A free-running front wheel of a field robot turns on this part, which is fixed in a steering knuckle. From the knuckle's face, inward there is a 20 mm bore, 24 mm deep, with a 5 mm cross pin at 11 mm; outward come a shaft seal with a 26 mm bore from 1 to 8 mm, two bearings of 20 mm bore with a spacer between them from 9 to 57 mm, and then a 3 mm washer and an M16 lock nut about 20 mm high. The wheel's middle is 39 mm out; the worst knock is 1.7 kN upward there together with 500 N sideways at the ground, 220 mm below, and we need 100 a year.

The knock bends the axle with 1,700 × 0.039 + 500 × 0.22 = 176 N m at the knuckle's face. On a 20 mm section that is about 225 MPa, so I take 42CrMo4.

The part is turned in two set-ups. The inner end is 20.04 mm, a press fit over about 20 mm, and a 5 mm cross hole takes the pin that stops it from working out. Next comes a collar of 26 mm diameter and 9 mm length. It does two jobs: the seal runs on it, and the first bearing is clamped against it.

The bearing seat is 19.99 mm, so the rings slide on by hand. It ends 0.5 mm short of the outer bearing's face, so the nut clamps the bearings and not the shoulder. The M16 end is 23 mm long and ends about flush with the nut.

The part in build123d (millimetres):

```python
"""Stub axle."""

from build123d import *

HALF_TRACK = 315
KINGPIN_X = 236
JOURNAL = 20
BOSS_END = 40
STUB_DEPTH = 22
CROSS_PIN_X = 29
X, Y, Z = Vector(1, 0, 0), Vector(0, 1, 0), Vector(0, 0, 1)
ON_BASE = (Align.CENTER, Align.CENTER, Align.MIN)
CUT = Mode.SUBTRACT


def at(x, y, z, way=Z):
    """A place whose z points along way: the seat of a screw's head, a nut or a bush."""
    return Plane((x, y, z), Y if abs(way.X) > 0.9 else X, way).location


HOME = Location()


def rounds(d, z0, z1, places=(HOME,), mode=Mode.ADD):
    """A cylinder from z0 to z1 along each place's axis."""
    with Locations(*places), Locations((0, 0, min(z0, z1))):
        Cylinder(d / 2, abs(z1 - z0), align=ON_BASE, mode=mode)


def holes(d, places, depth=20, top=0):
    rounds(d, top, top - depth, places, CUT)


def outline(plane, points):
    """A closed sketch through (u, v) or (u, v, corner radius)."""
    with BuildSketch(plane, mode=Mode.PRIVATE) as sketch:
        corners = [p[:2] for p in points]
        turning = sum(a[0] * b[1] - a[1] * b[0] for a, b in zip(corners, corners[1:] + corners[:1]))
        Polygon(*(corners if turning > 0 else corners[::-1]), align=None)
        for u, v, radius in (p for p in points if len(p) == 3):
            fillet(sketch.vertices().sort_by_distance((u, v, 0))[0], radius)
    return sketch.sketch


def turned(profile, mode=Mode.ADD):
    revolve(outline(Plane.XZ, profile), Axis.Z, mode=mode)


def threaded_end(z, r=9.995):
    """A journal's end at z, with 20 mm of M16 that runs out under the washer."""
    return [(r, z - 0.5), (r - 0.5, z), (8, z), (8, z + 21.5), (6.5, z + 23), (0, z + 23)]


HUB_BACK = -30
HUB_FRONT = 18
STUB_COLLAR = HALF_TRACK + HUB_BACK - KINGPIN_X - BOSS_END
STUB_AXLE = [(0, -STUB_DEPTH), (9.5, -STUB_DEPTH), (10.02, 1.5 - STUB_DEPTH), (10.02, 0), (13, 0), (13, STUB_COLLAR - 1), (12.5, STUB_COLLAR), (9.995, STUB_COLLAR), *threaded_end(STUB_COLLAR + HUB_FRONT - HUB_BACK - 0.5)]

with BuildPart() as stub:
    turned(STUB_AXLE)
    holes(5, [at(0, JOURNAL, CROSS_PIN_X - BOSS_END, Y)], 2 * JOURNAL)

result = stub.part
```
